A hand training glove covers the back of a patient's right hand and has to close across the palm. From the little finger's side comes a wrist flap, about 60 mm wide, carrying a patch of hook tape that measures 40 mm along the hand and 20 mm across it. We need the piece that comes to meet it from the thumb's side. It starts at the back panel's thumb-side edge, where up to 60 mm is free along the hand, and goes round the ball of the thumb. The hooks must get full hold anywhere over 55 mm of adjustment, because wrists differ and a helper closes it on a limp hand. It lies on skin that may be sweaty. 30,000 a year.

The hooks should hold wherever they land, so the whole piece is loop-faced neoprene cloth, 2 mm thick, and needs no separate loop patch. It is soft enough to go round the ball of the thumb without a dart.

Across the palm it is 90 mm long. The patch takes 20 mm and the adjustment 55 mm, which leaves 15 mm for the seam and the rounded end. Along the hand it is 56 mm wide. That fits the free edge and leaves 8 mm on each side of the 40 mm patch, so the helper needn't aim exactly.

The two free corners have a 20 mm radius, so no point digs into the palm or curls up. The sewn edge stays straight and square. With one flat outline and no folds or holes, a steel-rule die cuts it in a single stroke.

CAD program (build123d, mm):

```python
"""Palm wing. Loop-faced cloth on the thumb's side. It goes round the ball of the thumb, and the flap hooks on it; off the hand it lies folded under the back panel"""

from build123d import *

CLOTH = 2
WING_L = 90
WING_W = 56
WING = [(0, 0, 0), (0, -WING_L, 20), (WING_W, -WING_L, 20), (WING_W, 0, 0)]


def blank(corners):
    """A flat face from corners (x, y, radius)."""
    face = Face(Wire.make_polygon([(x, y, 0) for x, y, _ in corners]))
    for x, y, radius in corners:
        if radius:
            face = face.fillet_2d(radius, [face.vertices().sort_by_distance((x, y, 0))[0]])
    return face


with BuildPart() as wing:
    extrude(blank(WING), CLOTH, dir=(0, 0, 1))

result = wing.part
```
